Below the loaded run of a conveyor chain, a support takes half of a 100 kg rack, about 500 N, through a 4 mm wear strip that lies on it. Lengths count from the drive sprocket's axis, widths from the side rail's face and depths from the chain's underside. The idler's axis is at 300 mm but may come 4.75 mm nearer; both sprockets are 49.3 mm across. The chain runs 21 mm from the rail, and its return run passes 37.6 mm down.

The rail has M5 threads at 60, 150 and 240 mm, 9.8 mm down. M4 screws from above hold the strip 7 mm from the rail and a centre plate 36 mm from it, both at 45 and 255 mm. Each machine has six, so 1,200 are needed a year.

A plain bar does this job, and 1,200 a year suits sawing flat bar and drilling it in a jig. The material is 6061-T6, light and easy to tap.

The length of 236 mm leaves 7 mm to the drive sprocket and still 2.6 mm to the idler at its nearest. The width of 42 mm reaches past the chain and under the centre plate's screws. At 20 mm high the bar stays 13.6 mm above the return run.

The bar is held only at the rail, so the load tries to turn it: 500 N x 21 mm = 10.5 N m. Three 5.5 mm holes run right across its width, 5.8 mm below its top and 14.2 mm above its lower edge. The screws therefore share 740 N, about 250 N each. Four M4 threads go right through from above. They lie 15 mm along from the nearest cross holes, so the two sets don't meet.

The model, in CadQuery:

```python
"""Chain bed. Carries the loaded run of a chain and the edge of the centre plate; x counts from the bar's middle, 150 mm from the drive sprocket's axis; y from the side rail's face; z up from the bar's top, 4 mm below the chain's underside."""

import cadquery as cq

CLEAR = {3: 3.4, 4: 4.5, 5: 5.5, 6: 6.6, 8: 9, 10: 11, 16: 17}
RACK_L = 355
RAIL_W = 25
RAIL_WEB = 14
RAIL_IN = RACK_L / 2 + 1.5  # guides the rack
RAIL_OUT = RAIL_IN + RAIL_W
WEB_IN = RAIL_OUT - RAIL_WEB
CHAIN_H = 8.2
CHAIN_TOP = 72
STRIP_X, STRIP_W, STRIP_T, BED_H = (67, 303), 42, 4, 20  # wear strip, and the bar under it
STRIP_TOP = CHAIN_TOP - CHAIN_H
BED_SCREW_X, BED_SCREW_Z, STRIP_SCREW_Y = (95, 185, 275), 54, 183
PAN_SCREW_X, PAN_SCREW_Y = (80, 290), 154


def strip_screws(y):
    """A pair of holes at that distance from the conveyor's middle, in the strip's own coordinates."""
    return [(x - sum(STRIP_X) / 2, WEB_IN - y) for x in PAN_SCREW_X]


middle = sum(STRIP_X) / 2
bed = (
    cq.Workplane("XY", origin=(0, 0, -BED_H))
    .box(STRIP_X[1] - STRIP_X[0], STRIP_W, BED_H, centered=(True, False, False))
    .copyWorkplane(cq.Workplane("XZ"))
    .pushPoints([(x - middle, BED_SCREW_Z - STRIP_TOP + STRIP_T) for x in BED_SCREW_X])
    .hole(CLEAR[5])
    .copyWorkplane(cq.Workplane("XY"))
    .pushPoints(strip_screws(PAN_SCREW_Y) + strip_screws(STRIP_SCREW_Y))
    .hole(4)
)

result = bed
```
